The free half of a folding barrier arm: a level bar that a pivoting bracket carries at one end.

- The bracket's two plates clamp it through spacers, 45 mm apart and 74 mm high, with four M6 bolts. These are 125 and 245 mm from the elbow's axis, 25 mm above and below the centre line.
- The other half's end sweeps a 60 mm radius round that axis; fingers must not be trapped there.
- The bar reaches at least 1.09 m from the axis.
- People lean on the free end with 200 N.
- The drive lifts it 200 times a day: at most 2 kg.
- Reflective film, 36 mm wide, goes on both faces.
- Rain, splash, road salt.
- 1,000 a year.

Light, straight and weatherproof at 1,000 a year points to an aluminium extrusion, sawn, drilled and powder coated. I use 6063-T6, 100 mm high and 45 mm thick, with 1.5 mm walls. From 90 to 1,305 mm off the axis it is 1,215 mm long and weighs 1.7 kg. The start at 90 mm leaves 30 mm to the sweeping end.

Leaning bends it most at the second pair of bolts: 200 N x 1.04 m = 208 Nm. With the holes taken off, the section modulus is about 9,600 mm³, so the stress is about 22 MPa.

Bevelled corners take off the sharp edges and leave 80 mm flats for the spacers and the film. Two webs, 18 mm off the centre line, run close beside the bolts and prop the thin faces where they are clamped. The four holes are 10.2 mm, so that a 10 mm tube can go in round each bolt and take its clamping force.

The part in CadQuery (millimetres):

```python
"""Outer section, drawn on end: z runs along the bar from the elbow's axis, and x points up in use."""

import cadquery as cq

BOOM_W, BOOM_T = 100, 45
BOOM_WALL, BOOM_BEVEL, WEB_AT = 1.5, (10, 8), 18
OUTER_FROM, OUTER_TO = 90, 1305
OUTER_BOLTS = [(-x, z) for x in (125, 245) for z in (-25, 25)]
CHEEK_TUBE = (7, 10)
OUTER_SPAN = (OUTER_FROM, OUTER_TO)
OUTER_HOLES = [(z, -x, CHEEK_TUBE[1] + 0.2) for x, z in OUTER_BOLTS]


def boom_section(start, length):
    (x, y), (a, b) = (BOOM_W / 2, BOOM_T / 2), BOOM_BEVEL
    points = [(x, b - y), (x, y - b), (x - a, y), (a - x, y), (-x, y - b), (-x, b - y), (a - x, -y), (x - a, -y)]
    plane = cq.Workplane("XY", origin=(0, 0, start))
    outside = plane.polyline(points).close().extrude(length)
    inside = plane.polyline(points).close().offset2D(-BOOM_WALL, "intersection").extrude(length)
    webs = plane.rarray(2 * WEB_AT, 1, 2, 1).rect(BOOM_WALL, BOOM_T).extrude(length)
    return outside.cut(inside).union(webs)


span = OUTER_SPAN
holes = OUTER_HOLES

part = boom_section(span[0], span[1] - span[0])
for x, z, d in holes:
    part = part.cut(cq.Workplane("XZ").center(x, z).circle(d / 2).extrude(BOOM_T, both=True))

result = part
```
